- Two of these sit on a 17 kg motor rotor, one against each end of its core, and take the weights that balance it: 10,000 a year.
- Datum: the core's end face, z = 0, measured away from the core.
- Shaft seat: 50.04 mm, ground. A stop ring touches the front disc at z = 15.
- Core: eight air holes of 6 mm on a 64 mm circle open at its face and must stay open.
- Cast ring on the core's face: 75 mm inside.
- Top speed 9,000 rpm; balance grade G 2.5.
- Weights must be movable on the balancing machine, with no chips near the winding.
- Inner air up to about 115 °C.

G 2.5 at 9,000 rpm allows 2.65 µm of offset, which for 17 kg is 45 g mm. Drilling metal away would make chips, so the disc has eighteen M5 through threads on a 63 mm circle for set screws. A screw 12 mm long weighs about 1.3 g and corrects some 40 g mm, and the many threads let the fitter choose the angle. In a through thread a set screw tightens against nothing and could work out into the winding, so once the rotor is balanced every screw is locked with a wicking threadlocker good for 150 °C.

The disc is 73 mm across, 1 mm clear of the cast ring all round. Flat against the core it would cover the air holes. A hub 56 mm across and 2 mm high stands it off, and the holes start just outside that hub.

The bore is 49.99 mm, 0.05 tight on the shaft. At top speed it opens by only about 0.002 mm, so shrinking alone holds it. It is turned from C45 bar, then drilled and tapped.

The part in build123d (millimetres):

```python
"""Balancing disc. Set screws are moved and added in its threads until the finished rotor runs within G 2.5; they are not drawn here."""

import math
from collections import namedtuple
from build123d import *

DISC_BORE_D = 49.99
DISC_D, DISC_T = 73, 15
DISC_HUB_D, DISC_HUB_L = 56, 2  # stands the disc off the core, whose air holes stay open
WEIGHT_HOLES = 18
WEIGHT_PCD = 63
PITCH = {2.5: 0.45, 3: 0.5, 4: 0.7, 5: 0.8, 6: 1, 8: 1.25, 12: 1.75}
TAP_DRILL = {2.5: 2.05, 3: 2.5, 4: 3.3, 5: 4.2, 6: 5, 8: 6.8, 12: 10.2}
DOWN = (0, 0, -1)


def slope(degrees):
    return math.tan(math.radians(degrees))


def polar(r, degrees):
    return r * math.cos(math.radians(degrees)), r * math.sin(math.radians(degrees))


def circle_of(r, count, first=0):
    return [polar(r, first + 360 * k / count) for k in range(count)]


def outline(points, plane=Plane.XZ, radius=0):
    """A polygon; on the default plane its points are (radius, z) of a turned section."""
    with BuildSketch(plane) as sketch:
        Polygon(*points, align=None)
        if radius:
            fillet(sketch.vertices(), radius)
    return sketch.sketch


Bore = namedtuple("Bore", "at along d depth tap tap_depth pitch flat sink", defaults=(0, 0, 0, False, 0))


def tapped(at, along, size, depth, sink=0):
    """A thread of that depth, drilled three pitches further."""
    return Bore(at, along, TAP_DRILL[size], round(depth + 3 * PITCH[size], 1), size, depth, PITCH[size], sink=sink)


def drill(bores):
    for b in bores:
        point = 0 if b.flat else b.d / 2 / slope(59)
        mouth = [(b.tap / 2, 0), (b.tap / 2, b.tap_depth), (b.d / 2, b.tap_depth)] if b.tap else [(b.d / 2, 0)]
        if b.sink:
            mouth[:1] = [(b.sink / 2, 0), (mouth[0][0], b.sink / 2 - mouth[0][0])]
        plane = Plane(b.at, z_dir=b.along)
        section = outline([(0, 0), *mouth, (b.d / 2, b.depth), (0, b.depth + point)], Plane(b.at, plane.x_dir, -plane.y_dir))
        revolve(section, Axis(b.at, b.along), mode=Mode.SUBTRACT)


WEIGHT_PLACES = circle_of(WEIGHT_PCD / 2, WEIGHT_HOLES)
BALANCE_HOLES = [tapped((*p, DISC_T), DOWN, 5, DISC_T) for p in WEIGHT_PLACES]

with BuildPart() as part:
    with BuildSketch(Plane.XY.offset(DISC_HUB_L)):
        Circle(DISC_D / 2)
    extrude(amount=DISC_T - DISC_HUB_L)
    chamfer(part.edges().filter_by(GeomType.CIRCLE), 0.5)
    with BuildSketch():
        Circle(DISC_HUB_D / 2)
    extrude(amount=DISC_HUB_L)
    Hole(DISC_BORE_D / 2)
    chamfer(part.edges().filter_by(GeomType.CIRCLE).group_by(SortBy.RADIUS)[0], 0.5)
    drill(BALANCE_HOLES)

result = part.part
```
